- Closes an opening through which a fitter reaches a cable conduit inside a robot's arm, and holds that conduit.
- Datum: centre of the opening, 88 x 78, the longer side along the conduit.
- Round it the casting has a flat seat, 134 square, with four M6 threads on a 110 square.
- The conduit's clamp stands on a spacer behind the cover and is drawn up by one M8 screw from outside, 22 from the centre along the conduit. The conduit's axis lies 54.5 behind the cover.
- A tug of 100 N along the conduit must not bend it.
- The clamp is closed round the conduit while the cover is off.
- 600 a year; dust, and hands that hold it by its edges.

What is needed is a flat lid that doubles as a bracket. I cut it by laser from 3 mm mild steel, with no bends.

It is 130 square, so it stays 2 inside the edge of its seat and overlaps the opening by at least 21. Its corners have a radius of 10. Four 6.6 holes take the M6 screws, and one 9 hole takes the clamp's M8.

A tug of 100 N on a 54.5 lever gives 5.45 N m. It enters the plate through the spacer, which is 18 across, and not over the full width. Round the spacer's edge, steel 3.04 thick then bears 6 x 5450 / (2π x 9 x 3.04²), about 63 MPa, and mild steel yields at 235. Strength alone would allow thinner sheet.

Since fitters hold the cover while closing the clamp, it is tumbled to take the burrs off, then painted.

CAD program (build123d, mm):

```python
"""Hand cover."""

import math
from collections import namedtuple
from build123d import *

Thread = namedtuple("Thread", "pitch pilot clear head key seat")
METRIC = {3: Thread(0.5, 2.5, 3.4, 5.5, 2.5, 6.5), 4: Thread(0.7, 3.3, 4.5, 7, 3, 8), 6: Thread(1, 5, 6.6, 10, 5, 11),
          8: Thread(1.25, 6.8, 9, 13, 6, 15), 10: Thread(1.5, 8.5, 11, 16, 8, 18), 12: Thread(1.75, 10.2, 13.5, 18, 10, 20),
          16: Thread(2, 14, 17.5, 24, 14, 26), 20: Thread(2.5, 17.5, 22, 30, 17, 33)}  # ISO 261, 273 and 4762
SHEET = 3.04
HAND_COVER = (130, 130)
HAND_SCREWS = (110, 110)
HAND_CLAMP_X = 22
Z = Vector(0, 0, 1)
SIDES = (-1, 1)


def outline(circles, inset=0):
    """The face inside a belt of lines and arcs round the circles."""
    rings = [(Vector(x, y), r - inset) for x, y, r in circles]
    spans = []
    for (a, ra), (b, rb) in zip(rings, rings[1:] + rings[:1]):
        way = (b - a).normalized().rotate(Axis.Z, math.degrees(math.asin((ra - rb) / (b - a).length)))
        spans.append((a + way.cross(Z) * ra, b + way.cross(Z) * rb, way))
    with BuildSketch() as sketch:
        with BuildLine():
            for (start, end, way), following in zip(spans, spans[1:] + spans[:1]):
                Line(start, end)
                TangentArc(end, following[0], tangent=way)
        make_face()
    face = sketch.face()
    return face if face.normal_at().Z > 0 else -face


def oblong(width, height, radius, x=0, y=0):
    return [(x + u * (width / 2 - radius), y + v * (height / 2 - radius), radius) for u, v in ((-1, -1), (1, -1), (1, 1), (-1, 1))]


def corners(size, at=(0, 0)):
    return [(at[0] + u * size[0] / 2, at[1] + v * size[1] / 2) for u in SIDES for v in SIDES]


circles = oblong(*HAND_COVER, 10)
thickness = SHEET
holes = [(METRIC[6].clear, corners(HAND_SCREWS)), (METRIC[8].clear, [(HAND_CLAMP_X, 0)])]
windows = ()

with BuildPart() as part:
    with BuildSketch():
        add(outline(circles))
        for d, points in holes:
            with Locations(points):
                Circle(d / 2, mode=Mode.SUBTRACT)
        for window in windows:
            add(outline(window), mode=Mode.SUBTRACT)
    extrude(amount=thickness)

result = part.part
```
